Customers bolt their tools to the last turning piece of a robot, whose front face follows ISO 9409-1-50: 63 h8 outside, a 31.5 H7 recess, six M6 threads and a 6 H7 pin hole on a 50 mm circle. Behind that face the piece passes a seal with a 36 mm lip at 13 to 20 mm and runs in a pair of bearings, 30 x 47 and 18 mm wide together, at 25 to 43 mm, and there a bevel wheel with an 18.03 mm shank, 17 mm long and tapped M6 in its end, drives it and bears on the inner rings from the rear. The housing that holds seal and bearings ends 13 mm behind the front face; drive torque peaks at 24 N m, tilting moments at 90 N m, and 1,200 are needed a year.

Flange and spindle are one piece, so the tool's face runs as true as the bearing seat. It is turned from 42CrMo4 and blackened, since threads that customers use again and again wear quickly in soft metal.

The disc is 12 mm thick. That gives the M6 threads two diameters of depth and leaves 1 mm to the housing. Behind it the spindle steps to 36 mm for the seal and 30 mm for the bearings. The 90 N m stress the hollow journal to 90,000 / 2,300 = 39 MPa.

The bevel wheel's shank is pressed into an 18 mm socket, and the 0.03 mm of grip holds about 110 N m, well over the 24 needed. An M6 screw from the front draws the wheel in. Against the same grip that takes 110 / 0.009 = 12,000 N, so the screw must be of class 12.9, which pulls about 17,000 N; one of class 8.8 stops at about 10,000 N. The journal is 0.5 mm shorter than the bearing pair, so the screw clamps the inner rings. Its head sits below the recess's floor, clear of the tool.

The part in CadQuery (millimetres):

```python
"""Tool flange. z points out at the tool: the front face lies at z = 85, and the brief's distances count back from there."""

import math
import cadquery as cq

FLANGE_L = 85
LEAD = 0.6  # lead-in of every seat and spigot
CLEARANCE = {3: 3.4, 4: 4.5, 5: 5.5, 6: 6.6, 8: 9, 10: 11, 12: 13.5}
DRILL_POINT = math.tan(math.radians(20))  # height over radius of a 140 degree point
FLANGE_BEARING = (30, 47, 9)
FLANGE_SEAL = (36, 50, 7)
FLANGE_BEARING_Z = 42
FLANGE_D, FLANGE_RECESS, FLANGE_PCD, FLANGE_T = 63, 31.5, 50, 12


def polar(r, angle):
    return (r * math.cos(math.radians(angle)), r * math.sin(math.radians(angle)))


FLANGE_SHOULDER = FLANGE_BEARING_Z + 2 * FLANGE_BEARING[2]
SPINDLE_SOCKET, SPINDLE_SEAT = 18, FLANGE_L - 13

back = FLANGE_BEARING_Z + 0.5
journal = (FLANGE_BEARING[0] + 0.012) / 2  # the bearing's seat on its shaft, m5
seal, rim = FLANGE_SEAL[0] / 2, FLANGE_D / 2
socket, screw, head, recess = SPINDLE_SOCKET / 2, CLEARANCE[6] / 2, 12 / 2, FLANGE_RECESS / 2

# The half section of the turned piece, with its outer corners chamfered
FLANGE_SECTION = [
    # outside, from the back to the front
    (journal - LEAD, back),
    (journal, back + LEAD),
    (journal, FLANGE_SHOULDER),
    (seal - LEAD, FLANGE_SHOULDER),
    (seal, FLANGE_SHOULDER + LEAD),
    (seal, FLANGE_L - FLANGE_T),
    (rim - LEAD, FLANGE_L - FLANGE_T),
    (rim, FLANGE_L - FLANGE_T + LEAD),
    (rim, FLANGE_L - LEAD),
    (rim - LEAD, FLANGE_L),
    # bore, from the front to the back
    (recess + LEAD, FLANGE_L),
    (recess, FLANGE_L - LEAD),
    (recess, FLANGE_L - 6),
    (head + LEAD, FLANGE_L - 6),
    (head, FLANGE_L - 6 - LEAD),
    (head, SPINDLE_SEAT),
    (screw + LEAD, SPINDLE_SEAT),
    (screw, SPINDLE_SEAT - LEAD),
    (screw, FLANGE_SHOULDER + LEAD),
    (screw + LEAD, FLANGE_SHOULDER),
    (socket, FLANGE_SHOULDER),
    (socket, back + LEAD),
    (socket + LEAD, back),
]

flange = cq.Workplane("XZ").polyline(FLANGE_SECTION).close().revolve(360, (0, 0, 0), (0, 1, 0))

# tool screws
flange = (
    flange.faces(">Z")
    .workplane(origin=(0, 0, FLANGE_L))
    .pushPoints([polar(FLANGE_PCD / 2, a) for a in (45, 90, 135, 225, 270, 315)])
    .hole(6, FLANGE_T)
)

# tool pin: reamed 8 deep, over a drilled hole with a 140 degree point
tool_pin = (
    cq.Workplane("XZ", origin=(FLANGE_PCD / 2, 0, FLANGE_L))
    .polyline([(0, 0), (3, 0), (3, -8), (2.9, -8), (2.9, -9), (0, -9 - 2.9 * DRILL_POINT)])
    .close()
    .revolve(360, (0, 0, 0), (0, 1, 0))
)

result = flange.cut(tool_pin)
```
